Background: a robot's wrist swings between two cheeks, on one thin bearing in each. The bearing's outer ring must be held against its shoulder from outside, in a crowded gear room.

Datum: the bearing's outer face and its axis; x points to the fingertip end, and the same layout serves both cheeks.

- Bearing 35 × 47 × 7 mm. The cheek's face round it lies 0.3 mm below the datum.
- About 1 kN pushes the ring outward at peak torque.
- Outside turns a gear wheel. Its hub is 38 mm across. Its teeth, from 56 to 76 mm across, come down to 6.5 mm above the datum.
- A pinion 17 mm over its teeth lies along x, its axis at y = 17.6 mm and 0.3 mm below the datum. It comes from behind and ends at x = -26 mm.
- The gear room is 79 mm across and full of grease.
- 600 a year.

Height is scarce, so the retainer is a flat ring of 304, 2 mm thick, cut by laser and tumbled to take off the burrs.

Its bore of 43 mm laps the 47 mm bearing ring by 2 mm all round and clears the wheel's hub by 2.5 mm. The outside is 66 mm. Because the cheek lies 0.3 mm lower, the ring bears on the bearing and not on the casting.

Four M4 screws on a 57 mm circle share the thrust, about 250 N each. They sit right under the wheel's teeth, so they have low button heads: these end 4.2 mm above the datum and leave 2.3 mm. Ordinary cap heads would leave 0.5 mm.

The pinion's teeth pass through the ring's own plane. A notch 19 mm wide, cut in to x = -25 mm, gives them 1 mm on every side. At its deepest corner, which is rounded to 1 mm, 5.0 mm of ring remains.

CAD program (CadQuery, mm):

```python
"""Bearing retainer."""

import math
import cadquery as cq

CLEARANCE = 4.5
FORK_X = -168
SPUR_MODULE, TUBE_TEETH, SPUR_TEETH, PINION_ANGLE = 1, 90, 46, -15
SPUR_CENTRES = SPUR_MODULE * (TUBE_TEETH + SPUR_TEETH) / 2
PINION_TIP = 142
PINION_OVER_TEETH = 17
PINION_OFFSET = SPUR_CENTRES * math.sin(math.radians(-PINION_ANGLE))
BORE, OUTER, WIDTH = 43, 66, 2  # it clamps a pivot bearing against a shoulder of the same bore
RETAINER_CIRCLE = 57


def retainer():
    """A ring, notched for the pinion's teeth."""
    notch = (
        cq.Workplane("XY")
        .box(OUTER, PINION_OVER_TEETH + 2, WIDTH + 2)
        .edges("|Z")
        .fillet(1)
        .translate((FORK_X + PINION_TIP + 1 - OUTER / 2, PINION_OFFSET, WIDTH / 2))
    )
    return (
        cq.Workplane("XY")
        .circle(OUTER / 2)
        .circle(BORE / 2)
        .extrude(WIDTH)
        .cut(notch)
    )


holes = (
    cq.Workplane("XY", origin=(0, 0, -1))
    .polarArray(RETAINER_CIRCLE / 2, 15, 360, 4)
    .circle(CLEARANCE / 2)
    .extrude(WIDTH + 2)
)

result = retainer().cut(holes)
```
